- Job: body of a powered exercise glove for the right hand. It wraps the hand from back to palm and carries the roots of the thumb and little-finger actuators.
- Datum: back of the wrist; X to the little finger, Y to the fingertips.
- Front edge joins the finger cloth through (33.5, 82), (14, 88), (-13, 90) and (-30, 74). The rear edge meets a wrist cuff at Y 11.
- The hand with its cloth is 36.5 mm deep.
- Thumb side turns down along a line through (-43.3, 60.3), leaning 33.5° to the thumb. The thumb's 19 mm wide strip needs a seat rolled 60°. Finger cloth takes over 6 mm past that point.
- Little-finger side turns down along a line through (31, 60), leaning 14° outward; that finger's seat is tilted 12°. Its strip, also 19 mm wide, is centred on a line through (44.5, 69), leaning 8° outward, and runs from 14 mm behind that point to 20 mm ahead of it. The little finger's own cloth takes over 16 mm ahead of the point.
- A hook patch, 25 x 13 x 1 mm, closes the wrap under the wrist at (-2, 19), behind the wrist's crease at Y 40.
- Load: about 22 N forward from each digit as suction starts to open a fist.
- 20,000 a year, for stiff hands that can't be pushed into a closed glove.

A stiff hand has to be laid in, so the wrap is one open piece that folds round from both sides and closes under the wrist. It is die-cut from 2 mm loop-faced laminate, and the hook patch can grip wherever the tails meet on a given hand.

On the thumb side the cloth turns 60° at 6 mm inside radius, then runs flat for 22 mm. That gives the 19 mm strip a level seat with 1.5 mm to spare at each edge. It then turns under and ends in a 30 mm tail.

The little-finger side first turns only 12°, at 20 mm radius, to set that finger's tilt. It then drops down the side of the hand and ends in a 38 mm tail. This tail runs 3 mm lower than the other, which leaves room for 2 mm of cloth and 1 mm of hook. The flat for the little finger's strip is 7 mm wide at the rear edge and widens evenly to 21 mm at the front edge. If it stayed 7 mm wide, the outer edge of the 19 mm strip would hang up to 3.7 mm past the side of the wrap; if it were 18 mm wide all along, the rear edge would stand 11 mm further out from the cuff. At the strip's rear end the flat is 15 mm wide, and 2 mm of the strip's outer corner lies over the bend to the side of the hand, which falls away by 0.2 mm there. Up to 5 mm of the strip's inner edge lies over the 20 mm bend, which falls away by 0.5 mm there. The price is slack cloth beside the little finger: at the front edge the side stands 13 mm further out than with a 7 mm flat. The end of the tail leans with the side, so its 38 mm still cover 98 % of the hook. The front edge follows the four seam points in straight lines, which are easy to sew.

The part in CadQuery (millimetres):

```python
"""Right wrap."""

import math
import cadquery as cq

PITCH = 16  # from the little finger's point, LITTLE, forward to the seam of its cloth
CLOTH = 2
SEAM = 0.02
HAND_DEEP = 36.5
CUFF_TO = 11
LITTLE = (44.5, 69, -8)
THUMB_FOLD, THUMB_ROLL, THUMB_R, THUMB_FACET, THUMB_BLUE = (-43.3, 60.3, 33.5), 60, 6, 22, 6
SIDE_FOLD, SIDE_ROLL, SIDE_R, SIDE_FACET = (31, 60, -14), 12, 20, 7
SIDE_SPREAD = 0.18  # the side's flat is SIDE_FACET wide at the cuff, and gains this for each mm forward, to seat the little finger's strip
BORDER = [(33.5, 82), (14, 88), (-13, 90), (-30, 74)]  # seam of wrap and finger cloth
HOOK_T = 1


def sin(degrees):
    return math.sin(math.radians(degrees))


def cos(degrees):
    return math.cos(math.radians(degrees))


def spot(place, x=0, y=0, z=0):
    return cq.Vector((place * cq.Location((x, y, z))).toTuple()[0])


def way(place, x=0, y=0, z=0):
    return spot(place, x, y, z) - spot(place)


def turned(x, y, angle):
    return cq.Location((x, y, 0), (0, 0, 1), angle)


BACKWARD = turned(0, 0, 180)


def zones(section, t):
    """Walks the middle of a cloth that starts along +X with its outer face on z = 0. A number in section is a straight run, a pair is
    (angle, inside radius) of a fold toward -Z. Gives each run, and each quarter of a fold, as stations (flat length, x, z, heading)."""
    w, x, z, a, out = 0, 0, -t / 2, 0, []
    for step in section:
        if isinstance(step, tuple):
            angle, r = step[0], math.copysign(step[1] + t / 2, step[0])
            parts = math.ceil(abs(angle) / 90)
            for k in range(parts):
                turns = [angle * (k + i / 6) / parts for i in range(7)]
                out.append([(w + r * math.radians(d), x + r * (sin(a + d) - sin(a)), z + r * (cos(a + d) - cos(a)), a + d) for d in turns])
        else:
            out.append([(w, x, z, a), (w + step, x + step * cos(a), z - step * sin(a), a)])
        w, x, z, a = out[-1][-1]
    return out


def reach(place, x, z, plane, dx=0, dz=0):
    """How far along its Y a station of a folded cloth lies from the plane that trims it. It moves by dx and dz for each mm of Y."""
    return (plane.origin - spot(place, x, 0, z)).dot(plane.zDir) / way(place, dx, 1, dz).dot(plane.zDir)


def folded(section, t, place, ends, ahead=None):
    """A cloth folded along section and trimmed, square to its faces, by two planes, as a list of solids, one for each zone.
    If it widens, ahead is its section 1 mm further along Y."""
    solids = []
    for zone, next_zone in zip(zones(section, t), zones(ahead or section, t)):
        cuts = []
        for (_, x, z, a), (_, next_x, next_z, _) in zip(zone, next_zone):
            dx, dz = next_x - x, next_z - z
            y0, y1 = (reach(place, x, z, plane, dx, dz) for plane in ends)
            corners = [spot(place, x + dx * y + k * t / 2 * sin(a), y, z + dz * y + k * t / 2 * cos(a)) for k, y in ((1, y0), (1, y1), (-1, y1), (-1, y0))]
            cuts.append(cq.Wire.makePolygon(corners, close=True))
        solids.append(cq.Solid.makeLoft(cuts, len(cuts) == 2))
    return solids


def across(place, y):
    return cq.Plane(spot(place, y=y), normal=way(place, y=1))


def fold_ends(wing):
    """Where a wing's first fold leaves the flat."""
    section, t, place, ends = wing
    return [spot(place, 0, reach(place, 0, -t / 2, plane)).toTuple()[:2] for plane in ends]


def facet(section, place):
    """The middle of the flat that follows a wing's first fold."""
    (_, x0, z0, a), (_, x1, z1, _) = zones(section, CLOTH)[1]
    return place * cq.Location(((x0 + x1) / 2, 0, (z0 + z1) / 2), (0, 1, 0), a) * cq.Location((0, 0, CLOTH / 2))


THUMB_LINE, SIDE_LINE = turned(*THUMB_FOLD), turned(*SIDE_FOLD)
THUMB_TOP = [(THUMB_ROLL, THUMB_R), THUMB_FACET]
THUMB_UNDER = (HAND_DEEP - (THUMB_R + CLOTH) * (1 - cos(THUMB_ROLL)) - THUMB_FACET * sin(THUMB_ROLL)) / (1 + cos(THUMB_ROLL)) - CLOTH
SIDE_TOP = [(SIDE_ROLL, SIDE_R), SIDE_FACET, (90 - SIDE_ROLL, 6)]
SIDE_WALL = HAND_DEEP + HOOK_T + CLOTH + zones(SIDE_TOP, CLOTH)[-1][-1][2] - 14
CUFF_LINE = across(cq.Location(), CUFF_TO)
THUMB_WING = (THUMB_TOP + [(180 - THUMB_ROLL, THUMB_UNDER), 30], CLOTH, THUMB_LINE * BACKWARD, (CUFF_LINE, across(THUMB_LINE, THUMB_BLUE)))


def little_frame():
    flat = facet(SIDE_TOP, SIDE_LINE)
    at = spot(flat.inverse, *LITTLE[:2], spot(flat).z)
    return flat * turned(at.x, at.y, LITTLE[2] - SIDE_FOLD[2])


LITTLE_SEAM = cq.Plane(spot(little_frame(), 0, PITCH - SEAM, -CLOTH / 2), normal=way(little_frame(), y=1, z=-0.85))  # it runs back toward the palm
# The side's section is laid out where its flat meets the cuff. Forward from there the flat widens and the wall gets lower, so that the tail stays level
SIDE_START = SIDE_LINE * cq.Location((0, reach(SIDE_LINE, *zones(SIDE_TOP, CLOTH)[1][-1][1:3], CUFF_LINE), 0))
SIDE_TAIL = [(90, 14 - CLOTH), 38]
SIDE_WING = (SIDE_TOP + [SIDE_WALL] + SIDE_TAIL, CLOTH, SIDE_START, (CUFF_LINE, LITTLE_SEAM))
SIDE_AHEAD = [SIDE_TOP[0], SIDE_FACET + SIDE_SPREAD, SIDE_TOP[2], SIDE_WALL - SIDE_SPREAD * sin(SIDE_ROLL)] + SIDE_TAIL


def wrap_flat():
    thumb, side = fold_ends(THUMB_WING), fold_ends(SIDE_WING)
    return [thumb[0], *side, *BORDER, thumb[1]]


part = cq.Workplane("XY").polyline(wrap_flat()).close().extrude(-CLOTH)
for solid in folded(*THUMB_WING) + folded(*SIDE_WING, SIDE_AHEAD):
    part = part.union(cq.Workplane(obj=solid))

result = part
```
